- The plastic body of a drone is two shells, top and belly, that meet edge to edge. This piece lies behind the seam across the tail and joins them.
- The seam is straight, level and 880 mm long between the body's corners.
- There the shells' inner faces turn by 55.6° from one to the other.
- Similar joints along the flanks come close to both corners.
- It carries only the skins' own wind and handling loads.
- Rain and spray reach the seam.
- For a major repair the shells must come apart undamaged.
- One per aircraft, 60 a year.

The skins need a continuous backing, and one that can be released. A strip bonded to both shells with elastic sealant gives both: it keeps water out, and a knife parts it. Rows of screws would make leaks and mark the tail.

I fold the strip from 1 mm 5052-H32, which is stiff enough once it has an angle in it and bends without cracking. The fold is 55.6°, with a 4 mm inside radius, so both legs lie flat on their shells. Each leg is 18 mm wide. Less the bend, that makes about 13,000 mm² of bond on each shell over 820 mm, ample for wind loads.

The strip ends 30 mm short of each corner, where it would otherwise run into the joints from the flanks. Those last 30 mm at each end, 60 mm of the 880 mm, have no strip behind them and would let rain in. So the same sealant goes on the shells' edges there as they are joined. It runs from 10 mm back over the strip out to the corner, so that no water creeps round the strip's end; a knife parts that too. With no holes, it needs only a cut and one bend.

The model, in CadQuery:

```python
"""Tail seam strap."""

from math import atan2, cos, pi, sin, tan
import cadquery as cq

TAIL = (440, 700, 730)
ROOF_END, BELLY_END = (668, 762), (656, 495)  # profile points (y, z) next to the tail
STRAP_LEG, STRAP_T, STRAP_BEND, STRAP_SHORT = 18, 1, 4, 30  # straps behind the seam bond both shells into one; they end short of its corners, where sealant on the shells' edges keeps rain out

roof_slope = atan2(ROOF_END[1] - TAIL[2], TAIL[1] - ROOF_END[0])
transom_slope = atan2(TAIL[2] - BELLY_END[1], TAIL[1] - BELLY_END[0])
angle = pi - roof_slope - transom_slope
c, s = cos(angle), sin(angle)
setback = STRAP_BEND * tan(angle / 2)  # from the chine to where the bend starts
length = 2 * TAIL[0] - 2 * STRAP_SHORT

# The section of a sheet folded over the chine (the X axis): one leg on z = 0, the other down behind it.
strap = (
    cq.Workplane("YZ")
    .moveTo(STRAP_LEG, 0)
    .lineTo(setback, 0)
    .tangentArcPoint((-setback * c, -setback * s), relative=False)
    .lineTo(-STRAP_LEG * c, -STRAP_LEG * s)
    .line(-STRAP_T * s, STRAP_T * c)
    .lineTo(-setback * c - STRAP_T * s, -setback * s + STRAP_T * c)
    .tangentArcPoint((setback, STRAP_T), relative=False)
    .lineTo(STRAP_LEG, STRAP_T)
    .close()
    .extrude(length / 2, both=True)
)

result = strap
```
